Each lift motor of a drone stands on top of a round boom. Design the piece between them; an aircraft has four, so 400 are needed a year.

Datum: the boom's axis under the motor's centre; x along the boom, z up, mm.
1. The boom is 30 in diameter. On top it has a 4.1 hole at x −22, for a 4 mm dowel, and a 12 hole at x 22, where the motor's leads come out in a 12 mm rubber sleeve.
2. The motor is 88 in diameter, with a flat base and four M4 threads on a 39 square.
3. Two clamps grip the boom from below, with their top faces at z −0.5. M4 screws come up through them on the same square.
4. On some booms a fairing with a 76.2 bore fits round the piece, close under the motor.
5. Keep the motor's base below z 22.
6. Thrust 131 N upward; torque up to 4 N m about z. Rain.

The motor needs a flat, stiff seat, and the boom a true half-round one. I mill both from aluminium 6061-T6 and anodise it. Nearly everything is cut from the boom's side in one set-up, and a second faces the motor's seat.

The seat is at z 18, which leaves 3 mm of metal over the boom. The four screws pass through 4.5 mm holes straight into the motor, so thrust goes from motor to clamps without threads in this piece.

The lower face stops at z 0.5. With the clamps at −0.5 there is a 1 mm gap, so tightening grips the boom.

A 2.5 mm disc, 76 mm across, supports the motor and fills the fairing's bore. Below it the body is trimmed to 49 mm wide to save weight. The dowel's hole is 3.98 mm for a press fit, and the dowel stops the mount from turning round the boom or sliding along it. A 12 mm hole takes the leads' sleeve; another lies at the centre.

CAD program (FreeCAD, mm):

```python
"""Motor saddle."""

import FreeCAD as App
import Part
from FreeCAD import Vector

BOOM_D = 30
LEAD_HOLE = 12
DOWEL_FIT = 3.98
MOUNT_D, MOUNT_W, MOUNT_TOP, MOUNT_DISC, MOUNT_LEAD, MOUNT_HOLES = 76, 49, 18, 2.5, 22, 39
CLAMP_GAP = 0.5


def grid(x, y, z=0.0):
    return [Vector(i * x / 2, j * y / 2, z) for i in (-1, 1) for j in (-1, 1)]


def hole(radius, position):
    return Part.makeCylinder(radius, MOUNT_TOP + 2, position - Vector(0, 0, 1))


saddle = Part.makeCylinder(MOUNT_D / 2, MOUNT_TOP - CLAMP_GAP, Vector(0, 0, CLAMP_GAP))

cuts = [
    Part.makeBox(MOUNT_D + 2, MOUNT_D, MOUNT_TOP - MOUNT_DISC, Vector(-MOUNT_D / 2 - 1, y, 0))
    for y in (MOUNT_W / 2, -MOUNT_W / 2 - MOUNT_D)
]
boom = Part.makeCylinder(BOOM_D / 2, 2 * MOUNT_D, Vector(0, 0, -MOUNT_D))
cuts.append(boom.rotated(Vector(0, 0, 0), Vector(0, 1, 0), 90))
cuts += [hole(2.25, p) for p in grid(MOUNT_HOLES, MOUNT_HOLES)]
cuts += [hole(LEAD_HOLE / 2, Vector(x, 0, 0)) for x in (MOUNT_LEAD, 0)]
cuts.append(hole(DOWEL_FIT / 2, Vector(-MOUNT_LEAD, 0, 0)))

for tool in cuts:
    saddle = saddle.cut(tool)

result = saddle.removeSplitter()
Part.show(result)
```
